At each corner of a window robot a free roller turns on a fixed sleeve, and a sprung foot slides through the same sleeve to feel the glass. Something has to keep the roller on and guide the foot near its tip; with four corners that makes 200,000 a year. Take the sleeve's lower end as the datum, in mm. The acetal sleeve is 13.1 across outside, with a 10.6 bore 5.2 deep. The roller has a 13.4 bore and, from 0.2 above the datum down to its lower face at 1.2 below, a recess 16 across. The foot is 8 across, moves 3 along the axis and is pushed out by only 2.2 N, so it must never stick. The glass lies 5.9 below the datum, and water and grit get in.

Two jobs fit in one flanged bush. The flange is 15.6 mm across, 1.1 mm a side wider than the roller's bore, so the roller can't slip off. It is 1.2 mm thick and ends level with the roller's face, well clear of the glass. The roller keeps 0.2 mm of play above it.

The spigot goes 5 mm into the sleeve and is 10.5 mm across, 0.1 mm smaller than the bore, so it slides in. Acetal welds to the acetal sleeve, and a foot slides on it without grease. A 0.3 mm chamfer starts it.

The weld is ultrasonic. A flange that met the sleeve's end flat would have no ridge to melt first, and a spigot pressed in with 0.04 mm a side would have far less than the 0.2 mm or more that a shear joint melts, yet be tight enough to damp the vibration. So the flange carries a pointed ridge 0.6 mm wide and 0.5 mm high, in a ring 11.6 mm across. Acetal freezes fast, and a lower ridge might set before it has spread.

Melt that came out round the sleeve could stick the roller. The ridge therefore stands in a groove 0.15 mm deep, from the spigot out to 12.7 mm across. The groove's section is 1.1 x 0.15 = 0.165 mm², and the ridge's is 0.6 x 0.5 / 2 = 0.15 mm², so the melt has room and the flange still closes on the sleeve's end.

The foot's bore is 8.45 mm at the mouth and narrows slightly with the draft. That leaves 0.14 to 0.22 mm a side for grit and water, because 2.2 N would not free a tight foot. The sliding spigot may be welded 0.05 mm off centre, which still leaves 0.09 mm on the tight side. It is injection moulded, parted at the flange.

The model, in build123d:

```python
"""Roller keeper. z = 0 is the glass; the sleeve's lower end, the brief's datum, is at z = 5.9."""

import math
from build123d import *

DRAFT = 0.75
CUT = Mode.SUBTRACT
ROLLER_Z = 4.7
SLEEVE_BORE = 10.6
SLEEVE_ROOF = 11.1
KEEPER_D = 15.6
KEEPER_Z = 5.9
FOOT_D = 8
RIDGE_D, RIDGE_W, RIDGE_H = 11.6, 0.6, 0.5  # energy director of the ultrasonic weld, drawn as moulded
GROOVE_D, GROOVE_Z = 12.7, KEEPER_Z - 0.15  # holds the ridge's melt, away from the roller


def post(spots, z0, z1, d, draft=DRAFT, mode=Mode.ADD):
    height = abs(z1 - z0)
    radii = (d / 2, d / 2 - height * math.tan(math.radians(draft)))
    with Locations(*[(x, y, (z0 + z1) / 2) for x, y in spots]):
        if draft:
            Cone(*(radii if z1 > z0 else radii[::-1]), height, mode=mode)
        else:
            Cylinder(d / 2, height, mode=mode)


def bore(spots, z0, z1, d, draft=0):
    post(spots, z0, z1, d, draft, CUT)


MIDDLE = [(0, 0)]

with BuildPart() as keeper:
    post(MIDDLE, KEEPER_Z, ROLLER_Z, KEEPER_D, 0)
    bore(MIDDLE, KEEPER_Z, GROOVE_Z, GROOVE_D)
    post(MIDDLE, GROOVE_Z, SLEEVE_ROOF - 0.2, SLEEVE_BORE - 0.1, 0)
    with BuildSketch(Plane.XZ):
        Polygon(((RIDGE_D - RIDGE_W) / 2, GROOVE_Z), ((RIDGE_D + RIDGE_W) / 2, GROOVE_Z), (RIDGE_D / 2, GROOVE_Z + RIDGE_H), align=None)
    revolve(axis=Axis.Z)
    chamfer(keeper.edges().group_by(Axis.Z)[-1], 0.3)
    bore(MIDDLE, ROLLER_Z, SLEEVE_ROOF, FOOT_D + 0.45, DRAFT)

result = keeper.part
```
